Needed: the rotating race of a double-row roller bearing on a conveyor drum shaft, 20,000 a year. Dimensions are from the shaft axis and the bearing's middle plane.

- Shaft seat 90 mm, shrink fit; width 40 mm (0/-0.2); shaft fillet up to 2 mm.
- Two rows of 19 barrel rollers, 17.5 mm thick, 14.2 mm long, profile radius 71 mm. Their centres lie 63.56 mm from the axis and 9.27 mm each side of the middle. Their axes lean 8.3 degrees, nearing the shaft toward the faces. Play wanted: 0.02 mm.
- A guide ring with a 112.35 mm bore and a foot 1.2 mm wide grips the middle, 0.05 mm tight.
- Each row arrives from its end already in its cage. The cage's flange, 108.5 mm in bore and 17 to 19 mm from the middle, is centred here with about 0.1 mm of play a side.
- 2400 rpm, greased; up to 6.3 kN on one roller.

The cages arrive filled, so nothing may stand up at the ends: the ring has no side ribs. Each raceway is an arc of 73 mm radius, slightly flatter than the 71 mm rollers so that pressure eases toward their ends. The arc is lowest 18.5 mm from the middle, near the face, and there it serves as the cage's seat too. At about 108.25 mm diameter it leaves the flange 0.12 mm a side. A 1.2 mm chamfer leads the cage on.

Between the raceways stands a plain land, 112.4 mm in diameter and 2.4 mm wide, which gives the guide ring its 0.05 mm of grip. With no ribs, the grinding wheel runs out freely on both sides.

The ring is 100Cr6 bearing steel for the rolling contact: forged, turned in two chuckings, hardened to 60 HRC, then ground on faces, bore, land and raceways. About 9 mm of wall remains under the roller tracks at the thinnest. The bore corners are crowned and clear the shaft fillet.

The model, in CadQuery:

```python
"""Inner ring."""

from math import cos, radians, sin, sqrt

import cadquery as cq

BORE = 90
WIDTH = 39.98  # 40 0/-0.2 to ISO 492; ground to 0/-0.04
CORNER, CORNER_R = 3, 4.5  # crowned corners, which clear a shoulder fillet of 2 (ISO 582)
SPHERE_R = 73  # outer raceway; the inner raceways have the same profile radius
SHOULDER_CHAMFER = 1.2
LAND_D = 112.4  # middle land of the inner ring
ROLLER_D = 17.5
CONTACT = 8.3  # contact angle
PLAY = 0.02  # at each raceway: radial clearance 0.08 (ISO 5753 group N), set by choosing a size group of rollers
SIN, COS = (f(radians(CONTACT)) for f in (sin, cos))
ROLLER_AT = SPHERE_R - PLAY - ROLLER_D / 2  # from the bearing's centre, along the line of contact
RACE_AT = ROLLER_AT - ROLLER_D / 2 - PLAY + SPHERE_R  # centre of an inner raceway's arc, likewise


def sphere(z):
    """Radius of the outer raceway."""
    return sqrt(SPHERE_R**2 - z**2)


def raceway(z):
    """Radius of an inner raceway."""
    return RACE_AT * COS - sphere(RACE_AT * SIN - z)


r, h = BORE / 2, WIDTH / 2
edge = h - SHOULDER_CHAMFER
land = RACE_AT * SIN - sphere(RACE_AT * COS - LAND_D / 2)
middle = (edge + land) / 2  # a height halfway along the raceway
crown = (CORNER_R - sqrt(CORNER_R**2 - CORNER**2 / 2)) / sqrt(2)  # rise of a corner's arc, along x and z
corner_x, corner_z = r + CORNER / 2 - crown, h - CORNER / 2 + crown

result = (
    cq.Workplane("XZ")
    .moveTo(r, -(h - CORNER))
    .lineTo(r, h - CORNER)
    .threePointArc((corner_x, corner_z), (r + CORNER, h))
    .lineTo(raceway(edge) - SHOULDER_CHAMFER, h)
    .lineTo(raceway(edge), edge)
    .threePointArc((raceway(middle), middle), (LAND_D / 2, land))  # raceway
    .lineTo(LAND_D / 2, -land)
    .threePointArc((raceway(middle), -middle), (raceway(edge), -edge))  # raceway
    .lineTo(raceway(edge) - SHOULDER_CHAMFER, -h)
    .lineTo(r + CORNER, -h)
    .threePointArc((corner_x, -corner_z), (r, -(h - CORNER)))
    .close()
    .revolve(360, (0, 0, 0), (0, 1, 0))
)
```
